A listener tunes this radio by a knob whose shaft drives a cord.

All lengths count from the front face of the shaft's bush, forwards positive.

- Bush: bore 4.0 mm, from 0 to -10 mm. The shaft turns in it by hand and keeps 0.1 to 0.2 mm of end play.
- Cord: 0.6 mm thick, three turns round the shaft, arriving at about +2.5 mm. Its middle must run at a radius of 2.3 mm. The shaft makes 4.6 turns end to end, and the cord's turns walk along it.
- Knob: for a 6 mm shaft flatted to 4.5 mm over 10 mm, with its tip at +21 mm.
- Loads: 9 N sideways from the cord; 35 N forwards when the knob is pulled off.
- 50,000 a year.

Free-cutting brass C360 turns fast and runs well in a metal bush. Bright 6 mm bar already has the knob's size, so that end is left as it comes, and only the flat is milled.

The cord's radius fixes a waist of 4 mm. Three turns are 1.8 mm wide and walk 4.57 x 0.6 = 2.7 mm, 4.5 in all; the waist runs from 0.7 to 7.2 mm and has 2 mm to spare. The full diameter on each side keeps the cord in.

The stem is 3.94 mm, 0.06 under the bore. A thin collar bears on the bush's face, and an E-clip in a 3.2 mm groove holds the other end, which leaves 0.15 mm of end play. The clip takes the knob's pull. With the cord at the far end of the waist, 9 x 7.2 = 65 N mm gives only 11 MPa in the stem.

CAD program (FreeCAD, mm):

```python
"""Tuning shaft."""

import FreeCAD as App
import Part
from FreeCAD import Vector

EDGE = 0.3
KNOB_H = 9
KNOB_BACK = 1
SHAFT_D, SHAFT_FLAT, FLAT_L, SHAFT_END = 6, 4.5, 10, KNOB_BACK - KNOB_H
CHASSIS = 16
JOURNAL = 4
COLLAR_H = 3
BUSH_L = 7

BUSH_END, WAIST, STEM = -COLLAR_H - BUSH_L, (0.7, 7.2), JOURNAL - 0.06  # the cord's turns walk along the waist
COLLAR, SHAFT_GROOVE = 0.05, BUSH_END - 0.05
SHAFT_TIP, CLIP_GROOVE = CHASSIS - COLLAR_H - SHAFT_END, (3.2, 0.65)  # DIN 6799 3.2


def stem_profile(groove):
    """The end of a stem, with an E-clip's groove whose upper side lies at that z."""
    r, low = STEM / 2, groove - CLIP_GROOVE[1]
    return [
        (0, low - 1.5),
        (r - EDGE, low - 1.5),
        (r, low - 1.5 + EDGE),
        (r, low),
        (CLIP_GROOVE[0] / 2, low),
        (CLIP_GROOVE[0] / 2, groove),
        (r, groove),
    ]


r = SHAFT_D / 2
profile = stem_profile(SHAFT_GROOVE) + [
    (STEM / 2, COLLAR),
    (r, COLLAR),
    (r, WAIST[0]),
    (JOURNAL / 2, WAIST[0]),
    (JOURNAL / 2, WAIST[1]),
    (r, WAIST[1]),
    (r, SHAFT_TIP - EDGE),
    (r - EDGE, SHAFT_TIP),
    (0, SHAFT_TIP),
]
outline = Part.makePolygon([Vector(x, 0, z) for x, z in profile + profile[:1]])
shaft = Part.Face(outline).revolve(Vector(0, 0, 0), Vector(0, 0, 1), 360)

flat = Part.makeBox(
    SHAFT_D, SHAFT_D, FLAT_L, Vector(-SHAFT_D / 2, r - SHAFT_FLAT - SHAFT_D, SHAFT_TIP - FLAT_L)
)

result = shaft.cut(flat)
Part.show(result)
```
